Design the base that fixes a small vibrating feeder to a machine's table. One per machine, 20 a year, in a dry workshop.

Datum: the feeder's middle, x along the feed, y across.
- Table: four M4 threads at x −40 and 48, y ±17.5, screwed from above.
- On top stands a steel block covering x −27 to 41, y ±18. Two M4 screws come down through it at x −12.1 and 21.9, y 0, and stand out 9 mm below it. They must not touch the table.
- Spring screws overhang the block's ends to x −38 and 47, within y ±12.
- Load: about 30 N back and forth along x at 86 Hz, acting 64 mm above the table.

The block's screws come from above and stand out 9 mm, so the base carries their threads and is 10 mm thick: all 9 mm engage, and the tips stay 1 mm off the table. Mild steel holds small M4 threads well under vibration.

The table screws lie outside the block and beside the spring screws, so their heads clear both. That makes the base 100 x 46 mm, with 6 mm from hole centre to each end and 5.5 mm to each side. The shaking force tips it with 30 N x 64 mm = 1.9 N·m; over 88 mm between the screw rows that is 22 N, little for two M4 screws.

It is milled from flat bar as a plain block with six through holes, and blackened, which leaves the seating faces true.

CAD program (FreeCAD, mm):

```python
"""Pad linear foot."""

import math
import FreeCAD as App
import Part
from FreeCAD import Vector


def tan(degrees):
    return math.tan(math.radians(degrees))


def grid(us, vs):
    return [(u, v) for u in us for v in vs]


def both(size, middle=0):
    return middle - size, middle + size


CLEARANCE = {3: 3.4, 4: 4.5, 5: 5.5, 6: 6.6, 8: 9, 10: 11, 12: 13.5}
LINEAR_LEAN = 13
PAD_LINEAR_SIZES = dict(m=4, span=34, foot=(-46, 54), foot_w=46, foot_t=10, carrier=(58, 70))


def block(xs, ys, zs):
    return Part.makeBox(*(max(span) - min(span) for span in (xs, ys, zs)), Vector(min(xs), min(ys), min(zs)))


def drilled(shape, places, d, depth):
    return shape.cut([Part.makeCylinder(d / 2, depth, Vector(x, y, 0)) for x, y in places])


def leaning(size, side, z):
    """Where a leaf's inner face lies at height z; side is 1 at the front of the feed."""
    return side * size["span"] - (z - (size["foot_t"] + size["carrier"][1]) / 2) * tan(LINEAR_LEAN)


def linear_bolts(size):
    return grid((size["foot"][0] + 6, size["foot"][1] - 6), both(size["foot_w"] / 2 - 5.5))


def mass_screws(size):
    return grid(both(size["span"] * 0.5, leaning(size, 0, size["foot_t"]) - 2), [0])


def linear_foot(size):
    foot = block(size["foot"], both(size["foot_w"] / 2), (0, size["foot_t"]))
    foot = drilled(foot, linear_bolts(size), CLEARANCE[size["m"]], size["foot_t"])
    foot = drilled(foot, mass_screws(size), size["m"], size["foot_t"])
    return foot


result = linear_foot(PAD_LINEAR_SIZES)
Part.show(result)
```
